- Holds a guide eye for a rubber gasket strand above a machine's track.
- Datum: the bottom of a clamp block, on the post's upright axis. The block is 44 mm high, and an M6 thumb screw at mid-height, which points along the track, holds the post. It can be bored for up to 16 mm.
- The eye's centre lies 257 mm above the datum and 39 mm to the side, toward the track. The eye is a ring 36 mm outside with a 7 mm wall, and must be met from the side, square to its own axis.
- Load: a snagged strand pulls the eye with 100 N along the track.
- The operator adjusts it by hand; strands may brush against it.
- 25 a year, indoors.

A snag bends the post where it leaves the clamp, 257 - 44 = 213 mm below the eye: 100 N gives 21 N m. A 10 mm rod would see 217 MPa, more than the 205 MPa at which 304 may yield. At 12 mm it is 126 MPa, and the post bends by less than 2 mm.

The same snag twists the post in its clamp with 100 N x 39 mm = 3.9 N m, and a plain round rod would not hold that. Tightened by hand to about 1 N m, the thumb screw presses with some 800 N; at a friction of 0.15 on both sides of the rod this holds 2 x 0.15 x 800 N x 6 mm = 1.4 N m, so the eye would swing aside at about 37 N. The post therefore has a flat 1 mm deep on its +x side, where the thumb screw presses, from the lower end to 34 mm up. To turn, it would have to push back the edge of the screw's tip, about 2.4 mm off the axis, and 3.9 N m / 2.4 mm = 1.6 kN is little for an M6 thread. Its height can still be set. Even if the post bends over the screw, 235 mm below the eye, the 23.5 N m there give 154 MPa at the flat.

One bent rod does the whole job, without a joint at the corner. It rises to 257 mm and turns square toward the track on a 15 mm centre-line radius. The axis runs 27 mm sideways in all, which leaves 12 mm straight after the bend: 6 mm enter the eye's wall, 1 mm short of its bore, and 6 mm stay free for the weld.

Stainless steel needs no coating that the thumb screw or the strand could rub off; it is only passivated.

CAD program (CadQuery, mm):

```python
"""Front strand post."""

import cadquery as cq

BED_Z = 840  # top of the machine's stand, above the floor
TRACK_Y, TRACK_W = 40, 208  # between the rails
REAR_RAIL_Y = TRACK_Y + TRACK_W
STRAND_POST = 12
POST_BEND = 15
POST_FLAT, POST_FLAT_L = 1, 34  # under the thumb screw: depth, and length from the lower end
EYE_Z = 1100
POST_SET = 18
EYE_D = 36
EYE_SEAT = 6
POST_Y, POST_Z = (TRACK_Y + POST_SET, REAR_RAIL_Y - POST_SET), BED_Z + 3
EYE_Y = (POST_Y[0] + POST_BEND + EYE_SEAT + EYE_D / 2, POST_Y[1])

height, reach = EYE_Z - POST_Z, EYE_Y[0] - POST_Y[0] - EYE_D / 2 + EYE_SEAT
path = (
    cq.Workplane("YZ")
    .moveTo(0, 0)
    .lineTo(0, height - POST_BEND)
    .tangentArcPoint((POST_BEND, POST_BEND))
    .lineTo(reach, height)
)
post = cq.Workplane("XY").circle(STRAND_POST / 2).sweep(path)

# the flat keeps the post from turning in its clamp
flat = (
    cq.Workplane("XY")
    .box(STRAND_POST, STRAND_POST, POST_FLAT_L, centered=(False, True, False))
    .translate((STRAND_POST / 2 - POST_FLAT, 0, 0))
)
post = post.cut(flat)

result = post
```
